- The frame that holds all optics of a surveying telescope in line. It tilts endlessly between two uprights.
- Datum: where the tilt axis (x) meets the sight line (y, objective toward -y); z up.
- Uprights: inner faces at x ±34.3.
- Trunnions: flanges 36 mm across, seated at x -30 and +29.7, each with four M3 screws on a 13.75 mm radius.
- Bearing bushes in the uprights: a collar on each, 38 mm across, reaches in round the trunnion to x ±31.6.
- Objective barrel: spigot 56 mm, flange 60 mm across, seated at y -69.5. Two M3 screws hold it, from above and below at y -63.
- Focus tube: M20 x 0.75, 7 mm long, shoulder at y 31. A sealed ring, 29.9 mm across, turns behind it.
- Prism block: stands at z -20 on two 3 mm dowels, with two M3 screws from below.
- Pointing emitter: hangs under the prism block's shelf on two M2.5 screws at x ±7, y -18. Its front part, 8.6 mm wide, reaches to y -58 between z -28.5 and -36.
- Sender, with the ranging laser: hangs from the lower rim on two M2.5 screws at x ±26, y -46.
- Boards and sealed covers close it above and below, from z ±37.5.
- Load: 45 N in a snatch; 0.6 N m at one trunnion.
- -20 to +40 °C, rain. 800 a year.

Optics have to go in from above, below and both ends, so the body is a frame: side walls 3.5 mm thick, heavy ends, and a 5 mm shelf for the prism block. A solid block for it would weigh 2 kg, most of it chips. Investment casting in A356 gives the thin walls, shelf and screw columns at once.

Its sides stand at x ±33.3, 1 mm clear of the uprights. Pads about 8 mm thick inside the walls back the trunnions, so their screws get full thread. A groove round each seat leaves room for a labyrinth.

What must line up is machined. Objective seat, focus thread and ring bore are bored on the lathe along one axis. The rims and the block's pad are milled, with 0.8 mm left on the casting for it; the trunnion seats are milled into the side walls. An 18 degree cone leads the ring's O-ring into its bore. The inside is painted black against stray light.

The front corners beside the objective are the thickest spots, about 12 mm. The trunnion pads are 11 mm thick as cast, before their seats are milled, and 40 mm across; the lower rear rim is thick too. All are hard to feed, so the first castings get sectioned there.

The pointing emitter ends at y -58, and so does the cast inner face of the front wall. A flat face would leave no gap, and a casting can be some 0.4 mm out there. So that face has a recess 1 mm deep and 10 mm wide under the objective's bore, down to the pocket at z -33. It is open below, so it is cast along with the pocket and needs no cut.

The model, in FreeCAD:

```python
"""Telescope body."""

import math
import FreeCAD as App
import Part
from FreeCAD import Vector

STOCK = 0.8                       # left on cast faces that are machined
PITCH = {2: 0.4, 2.5: 0.45, 3: 0.5, 4: 0.7, 5: 0.8, 6: 1}
DOWEL = 3
LABYRINTH = 0.3
TRUNNION_BORE = 8
TRUNNION_FLANGE = 36
TRUNNION_SCREW_R = 13.75
TRUNNION_X = 30
FLOAT = 0.3
COLLAR_X, COLLAR_GROOVE = 31.6, 38.6            # the bush's collar reaches into a groove round the trunnion: a labyrinth, packed with grease
WALL = 3.5
SCOPE_HALF, SCOPE_REACH, SCOPE_CROWN, SCOPE_H = 33.3, 73, 4, 37.5
HOOD_SCREWS = tuple((k * 27.7, j * 61.5) for k in (1, -1) for j in (1, -1))
BARREL_D = 60
BARREL_SEAT = 69.5
BARREL_SPIGOT = 56
FRONT_WALL, SHELF_Z, SHELF_T, MID_WALL = 58, -20, 5, (24, 31)
COLUMNS = tuple((k * 26, y) for k in (1, -1) for y in (-26, 42))
CUBE_Y = 7.5
BLOCK_Y = 4
BLOCK_SCREWS = ((-7, CUBE_Y), (7, CUBE_Y))
BLOCK_DOWELS = ((-12, -9), (12, 16))
SENDER_SCREWS = ((-26, -46), (26, -46))
BARREL_SCREW_Y, BARREL_SCREW_R = 63, BARREL_D / 2 + 3      # two screws hold the barrel, with its beam hole over the emitter
EMITTER_SCREWS = ((-7, -18), (7, -18))
EMITTER_RECESS = (10, 1)          # width and depth, in the front wall's inner face, which the emitter would touch
FOCUS_D = 20
FOCUS_SLEEVE = 30
FOCUS_LEAD_IN, FOCUS_LEAD_IN_ANGLE = 1.5, 18      # the cone that leads the focus ring's O-ring into the body, ISO 3601-2
FOCUS_MOUTH = FOCUS_SLEEVE + 2 * FOCUS_LEAD_IN * math.tan(math.radians(FOCUS_LEAD_IN_ANGLE))
FOCUS_GRIP = 46
FOCUS_GRIP_GAP = 0.5


def polar(r, angle):
    return r * math.cos(math.radians(angle)), r * math.sin(math.radians(angle))


def circle_of(r, count, first=0):
    return [polar(r, first + 360 * k / count) for k in range(count)]


FORWARD, BACKWARD = Vector(0, -1, 0), Vector(0, 1, 0)      # along the sight line
DOWN = Vector(0, 0, -1)


def drill_depth(size, depth):
    return depth + 3 * PITCH[size]


def tapped_hole(point, way, size, depth):
    """A blind or through thread from point into the work, with the tap drill's run-on."""
    core, deep = size - PITCH[size], drill_depth(size, depth)
    thread = Part.makeCylinder(size / 2, depth, point, way)
    drill = Part.makeCylinder(core / 2, deep - depth, point + way * depth, way)
    tip = Part.makeCone(core / 2, 0, 0.3 * core, point + way * deep, way)
    return thread.fuse(drill).fuse(tip)


def block(x, y, z):
    """A box between these pairs of coordinates."""
    return Part.makeBox(x[1] - x[0], y[1] - y[0], z[1] - z[0], Vector(x[0], y[0], z[0]))


def rounded_block(x, y, z, radius):
    """A box between these pairs of coordinates, with its upright edges rounded."""
    box = block(x, y, z)
    return box.makeFillet(radius, [e for e in box.Edges if e.BoundBox.ZLength > 1])


def slot_block(x, y, z, length, width):
    """An upright slot shape, long in x, centred on x and y, between the pair of heights z."""
    r, h = width / 2, (length - width) / 2
    a, b = Vector(x - h, y - r, z[0]), Vector(x + h, y - r, z[0])
    c, d = Vector(x + h, y + r, z[0]), Vector(x - h, y + r, z[0])
    wire = Part.Wire([
        Part.LineSegment(a, b).toShape(),
        Part.Arc(b, Vector(x + h + r, y, z[0]), c).toShape(),
        Part.LineSegment(c, d).toShape(),
        Part.Arc(d, Vector(x - h - r, y, z[0]), a).toShape(),
    ])
    return Part.Face(wire).extrude(Vector(0, 0, z[1] - z[0]))


TRUNNION_SCREWS = circle_of(TRUNNION_SCREW_R, 4, 45)
SCOPE_RIDGE = 3      # the two halves of each end meet in a faint ridge, from which each falls away by this angle


def scope_block(z, half, reach, crown=SCOPE_CROWN, corner=3.0):
    """The outer shape of the body between the pair of heights z."""
    ridge, fall = math.radians(SCOPE_RIDGE), math.atan2(crown, half)
    angle = (ridge + fall) / 2      # from the ridge to the middle of the arc
    chord = math.hypot(half, crown) / 2 / math.cos((fall - ridge) / 2)
    edges = []
    for k in (1, -1):      # up one side and over the end, then down the other side and back
        start, end = Vector(k * half, k * (crown - reach), z[0]), Vector(k * half, k * (reach - crown), z[0])
        top, far = Vector(0, k * reach, z[0]), Vector(-k * half, k * (reach - crown), z[0])
        mid_x, mid_y = chord * math.cos(angle), k * (reach - chord * math.sin(angle))
        edges += [
            Part.LineSegment(start, end).toShape(),
            Part.Arc(end, Vector(k * mid_x, mid_y, z[0]), top).toShape(),
            Part.Arc(top, Vector(-k * mid_x, mid_y, z[0]), far).toShape(),
        ]
    solid = Part.Face(Part.Wire(edges)).extrude(Vector(0, 0, z[1] - z[0]))
    return solid.makeFillet(corner, [e for e in solid.Edges if e.BoundBox.ZLength > 1 and abs(e.CenterOfMass.x) > 1])


PAD_IN, SHELF_LOW = 22, SHELF_Z - SHELF_T
SCOPE_RIM_TAPS = [(Vector(x, y, k * SCOPE_H), Vector(0, 0, -k), 2.5, 6.5) for x, y in (*HOOD_SCREWS, *COLUMNS) for k in (1, -1)]
SCOPE_RIM_TAPS += [(Vector(x, y, -SCOPE_H), Vector(0, 0, 1), 2.5, 6.5) for x, y in SENDER_SCREWS]


def trunnion_pad(side, length):
    """A round pad on the elevation axis, with a straight foot down to the shelf."""
    x, r = side * PAD_IN, TRUNNION_FLANGE / 2 + 2
    a, b = Vector(x, -r, 0), Vector(x, r, 0)
    c, d = Vector(x, r, SHELF_LOW), Vector(x, -r, SHELF_LOW)
    wire = Part.Wire([
        Part.Arc(a, Vector(x, 0, r), b).toShape(),
        Part.LineSegment(b, c).toShape(),
        Part.LineSegment(c, d).toShape(),
        Part.LineSegment(d, a).toShape(),
    ])
    return Part.Face(wire).extrude(Vector(side * length, 0, 0))


def scope_casting():
    rim, inside = SCOPE_H + STOCK, SCOPE_HALF - WALL
    body = scope_block((-rim, rim), SCOPE_HALF, SCOPE_REACH)

    # the room, with screw columns and thick ends
    room = rounded_block((-inside, inside), (-FRONT_WALL, FRONT_WALL), (-rim, rim), 3)
    room = room.fuse(rounded_block((-23, 23), (FRONT_WALL - 9, FRONT_WALL + 9), (-rim, rim), 4)).removeSplitter()
    for x, y in COLUMNS:
        room = room.cut(slot_block(x + math.copysign(3, x), y, (-rim, rim), 13, 7))
    body = body.cut(room)

    # pockets above and below the objective
    for z in ((BARREL_SCREW_R, BARREL_SCREW_R + 10), (-BARREL_SCREW_R - 10, -BARREL_SCREW_R)):
        body = body.cut(rounded_block((-23, 23), (-FRONT_WALL - 9, -FRONT_WALL + 9), z, 4))
    width, depth = EMITTER_RECESS      # runs from the lower pocket up into the objective's bore
    body = body.cut(block((-width / 2, width / 2), (-FRONT_WALL - depth, 1 - FRONT_WALL), (-BARREL_SCREW_R - 1, 3 - BARREL_SPIGOT / 2)))

    # pads for the trunnions
    added = [trunnion_pad(side, inside + 1 - PAD_IN) for side in (1, -1)]
    # lugs for the sender
    added += [slot_block(x + math.copysign(1.5, x), y, (-rim, SHELF_Z), 10, 7) for x, y in SENDER_SCREWS]
    added.append(block((-inside - 1, inside + 1), (-MID_WALL[0], MID_WALL[1]), (SHELF_LOW, SHELF_Z - 0.5)))
    # pad for the optical block
    added.append(rounded_block((-16, 16), (BLOCK_Y - 17.5, BLOCK_Y + 16.5), (SHELF_LOW, SHELF_Z + STOCK), 4))
    added.append(block((-FOCUS_SLEEVE / 2 - 1, FOCUS_SLEEVE / 2 + 1), (MID_WALL[0], MID_WALL[1] + STOCK), (SHELF_LOW, FOCUS_D / 2 + 4)))
    for piece in added:
        body = body.fuse(piece).removeSplitter()

    body = body.cut(Part.makeCylinder(BARREL_SPIGOT / 2 - 1.5, 20, FORWARD * (FRONT_WALL - 1), FORWARD))
    body = body.cut(Part.makeCylinder(FOCUS_SLEEVE / 2 - 1.5, 20, BACKWARD * FRONT_WALL, BACKWARD))
    body = body.cut(Part.makeCylinder(FOCUS_D / 2 - 1.3, MID_WALL[1] + STOCK - MID_WALL[0], BACKWARD * MID_WALL[0], BACKWARD))
    return body


body = scope_casting().common(block((-50, 50), (-100, 100), (-SCOPE_H, SCOPE_H)))

grip_y = SCOPE_REACH - FOCUS_GRIP_GAP
cuts = [
    Part.makeCylinder(BARREL_D / 2 + 0.25, 10, FORWARD * BARREL_SEAT, FORWARD),
    Part.makeCylinder(BARREL_SPIGOT / 2, 20, FORWARD * (FRONT_WALL - 2), FORWARD),
    Part.makeCylinder(FOCUS_SLEEVE / 2, 50, BACKWARD * MID_WALL[1], BACKWARD),
    Part.makeCylinder(FOCUS_GRIP / 2, 2, BACKWARD * grip_y, BACKWARD),
    Part.makeCone(FOCUS_SLEEVE / 2, FOCUS_MOUTH / 2, FOCUS_LEAD_IN, BACKWARD * (grip_y - FOCUS_LEAD_IN), BACKWARD),
    Part.makeCylinder(FOCUS_D / 2, 9, BACKWARD * (MID_WALL[0] - 1), BACKWARD),
]
for side in (1, -1):
    out, inward = Vector(side, 0, 0), Vector(-side, 0, 0)
    seat = side * (TRUNNION_X - FLOAT * (side > 0))
    cuts.append(Part.makeCylinder(TRUNNION_FLANGE / 2, 5, Vector(seat, 0, 0), out))
    cuts.append(Part.makeCylinder(TRUNNION_BORE / 2, 9, Vector(seat, 0, 0), inward))
    cuts += [Part.makeCylinder(1.5, 9, Vector(seat, y, z), inward) for y, z in TRUNNION_SCREWS]
    cuts.append(Part.makeCylinder(COLLAR_GROOVE / 2, 5, Vector(side * (COLLAR_X - LABYRINTH), 0, 0), out))
cuts.append(Part.makeCylinder(1.6, 2 * SCOPE_H, Vector(0, -BARREL_SCREW_Y, -SCOPE_H)))
cuts.append(block((-17, 17), (-16, 22), (SHELF_Z, SHELF_Z + 1)))
for holes, radius in ((BLOCK_DOWELS, DOWEL / 2 - 0.01), (BLOCK_SCREWS, 1.7), (EMITTER_SCREWS, 1.25)):
    cuts += [Part.makeCylinder(radius, SHELF_T, Vector(x, y, SHELF_Z), DOWN) for x, y in holes]
cuts += [tapped_hole(*hole) for hole in SCOPE_RIM_TAPS]

for tool in cuts:
    body = body.cut(tool)

result = body.removeSplitter()
Part.show(result)
```
